Each flank of a toy-like robot truck wears a white decorative plate. It also ties the side panel to the cab behind it. Coordinates are in mm from the side panel's screw, x rearward and y up.

- Side panel: flat behind the plate, M3 screw at (0, 0). The panel ends at x = 5. Another M3 screw, at (-70, 10), holds its front to the bonnet.
- An upright trim plate lies in the same layer as the panel, behind it. M3 bolt at (30, 20).
- The cab wall's fixing, M3, at (40, 10), passes through this plate and the trim plate.
- A strip lies below in this plate's own layer, with its top edge at y = -5.
- Pupils reuse it, so it should offer further M3 holes on the same 10 mm raster.
- A hand may press on it with 10 N.
- It must look the same on both flanks. 6,000 a year.

Only one screw joins the plate to the panel, and the panel could turn about it. The panel's front screw stops that: it, the panel screw at (0, 0) and the wall fixing don't lie in line, so panel and plate can't fold in their plane. The plate can thus stay flat and plain. I route it from 1.6 mm phenolic laminate, which is light, stiff and takes white lacquer. An outline this free costs a router nothing extra.

The plate is about 88 × 32 mm. Its lower edge at y = -4.5 leaves 0.5 mm to the strip. The front end slopes down to a rounded point and the top edge has a low crest; both are styling. All corners are rounded, from 2 to 14 mm.

The spare holes fill the outline in three rows at 10 mm, and one more sits near the slope: 25 in all with those in use, each 3.2 mm. Pressed midway between the panel screw and the wall fixing, 41 mm apart, the plate sees 10 × 41 / 4 = 103 N mm. About 22 mm of width is left between three holes, so the stress is 11 MPa.

CAD program (CadQuery, mm):

```python
"""Banner."""

import cadquery as cq

PLATE_T = 1.6
PITCH = 10
HOLE = 3.2  # clears M3
BANNER_OUTLINE = [(-49, -4.5, 4), (45, -4.5, 2), (45, 25, 5), (32, 25, 6), (24, 28.5, 14), (13, 25, 8), (-20, 25, 5)]
BANNER_HOLES = [(x, 0) for x in range(-40, 41, PITCH)] + [(x, 10) for x in range(-30, 41, PITCH)] + [(x, 20) for x in range(-20, 41, PITCH)] + [(-25, 15)]

plate = cq.Workplane("XY").polyline([c[:2] for c in BANNER_OUTLINE]).close().extrude(PLATE_T)
for x, y, r in BANNER_OUTLINE:
    plate = plate.edges(cq.selectors.NearestToPointSelector((x, y, PLATE_T / 2))).fillet(r)

plate = plate.faces(">Z").workplane(origin=(0, 0, PLATE_T)).pushPoints(BANNER_HOLES).hole(HOLE)

result = plate
```
